Three air lines and a lamp plug connect here, under a 30 mm wide slotted rail. Positions are given back from the rail's front end and sideways from its centreline, left and right as seen from above, looking toward the front.

- **Air ports:** 90 mm back, 28 mm right; 107.6 mm back, 28 mm left; 127.8 mm back, 28 mm left. Each is a bulkhead fitting with a 12 mm hexagon, 5 mm high, below, and an M8x1 thread 10 mm long pointing up.
- **Lamp socket:** 115 mm back, 28 mm right. It has a 10 mm flange below and an M8 thread only 8 mm long.
- **Nuts:** all four are 4 mm high and 13 mm across flats, tightened from above beside the rail.
- **Rail:** the slot in its underside has a 6.2 mm mouth and takes M4 slot nuts. The rail ends 150 mm back, against an upright.

Hoses are pushed down onto the air fittings with up to 50 N. Dry room; 12 a year.

The socket's short thread sets the wall: 8 mm less a 4 mm nut leaves 4 mm at most. Hoses pushed on 28 mm off the centreline ask for a much stiffer plate. So the plate is 10 mm thick, with pockets from below that leave 3 mm at each port.

The air pockets are hexagons, 12.6 mm across flats, and keep the fittings from turning while the nuts are tightened. The socket has a round 14 mm pocket.

The outline is 60 x 78 mm, which leaves 11 mm from the outer ports' centres to the edges. Two M4 screws, 30 mm apart on the centreline, pull the plate against the rail. There 50 N x 28 mm / 847 mm³ gives 1.7 MPa, taken as solid.

It is printed in PETG with the rail face down, so the pockets open upward and need no support. Thick solid skins top and bottom carry the bending.

CAD program (CadQuery, mm):

```python
"""Port plate. Lies across under the rail, and carries beside it the three air ports and the lamp's socket, where the control panel's lines plug in.

x = 0 is 69 mm ahead of the rail's front end, on the upright axis of the arm that the hoses feed; y = 0 is the rail's centreline.
+x points to the front and +y to the left. z = 0 is the plate's underside, and its top lies against the rail
"""

import math
import cadquery as cq

TUBE_PITCH = 19.5
TUBE_CIRCLE = TUBE_PITCH / math.sqrt(3)
BEND, RIGHT, LEFT = range(3)  # the arm's three tubes, each fed by one hose
TUBE_ANGLES = (180, 300, 60)
CLOCK = -15  # the three tubes' turn about the arm's axis
EDGE = 0.4
PRINT_PLAY = 0.3
M4_CLEAR = 4.5
PLATE_T, PLATE_MARGIN, PLATE_R, PLATE_SCREW_PITCH = 10, 11, 8, 30
PORT_Y, PORT_SIDES = 28, (1, -1, 1)  # a socket spanner passes between each nut and the rail
PORT_WALL, PORT_POCKET_D, REDUCER_AF = 3, 14, 12
PORT_HOLE = 8.4
SOCKET_AT = (-184, -PORT_Y)
ARCHES = (((40, 22), (100, 68), (72, 90)), ((60, 44), (100, 46), (74, 90)), ((35, 22), (135, 68), (78, 90)))


def polar(r, angle):
    return r * math.cos(math.radians(angle)), r * math.sin(math.radians(angle))


TUBES = [polar(TUBE_CIRCLE, angle + CLOCK) for angle in TUBE_ANGLES]


def arch_span(arch):
    """How far toward the rail a hose comes down from where it rose."""
    span, turn = 0, 0
    for r, angle in arch:
        span += polar(r, turn)[0] - polar(r, turn + angle)[0]
        turn += angle
    return span


SWINGS = [math.degrees(math.asin((y - side * PORT_Y) / arch_span(arch))) for (_, y), side, arch in zip(TUBES, PORT_SIDES, ARCHES)]
PORTS = [(x - polar(arch_span(arch), swing)[0], side * PORT_Y) for (x, _), side, arch, swing in zip(TUBES, PORT_SIDES, ARCHES, SWINGS)]
PLATE_X, PLATE_L = (PORTS[RIGHT][0] + PORTS[LEFT][0]) / 2, PORTS[RIGHT][0] - PORTS[LEFT][0] + 2 * PLATE_MARGIN
PLATE_SCREWS_X = [PLATE_X + side * PLATE_SCREW_PITCH / 2 for side in (1, -1)]

holes = [*PORTS, SOCKET_AT]
plate = (
    cq.Workplane("XY")
    .moveTo(PLATE_X, 0)
    .rect(PLATE_L, 2 * (PORT_Y + PLATE_MARGIN))
    .extrude(PLATE_T)
    .edges("|Z")
    .fillet(PLATE_R)
    .faces(">Z")
    .edges()
    .chamfer(EDGE)
)

hexagon = [polar((REDUCER_AF / 2 + PRINT_PLAY) / math.cos(math.pi / 6), 60 * i) for i in range(6)]
for x, y in PORTS:  # these keep the reducers from turning
    plate = plate.cut(cq.Workplane("XY", origin=(x, y, 0)).polyline(hexagon).close().extrude(PLATE_T - PORT_WALL))

plate = (
    plate.pushPoints([SOCKET_AT])
    .circle(PORT_POCKET_D / 2)
    .cutBlind(PLATE_T - PORT_WALL)
    .pushPoints(holes)
    .circle(PORT_HOLE / 2)
    .cutThruAll()
    .pushPoints([(x, 0) for x in PLATE_SCREWS_X])
    .circle(M4_CLEAR / 2)
    .cutThruAll()
)

result = plate
```
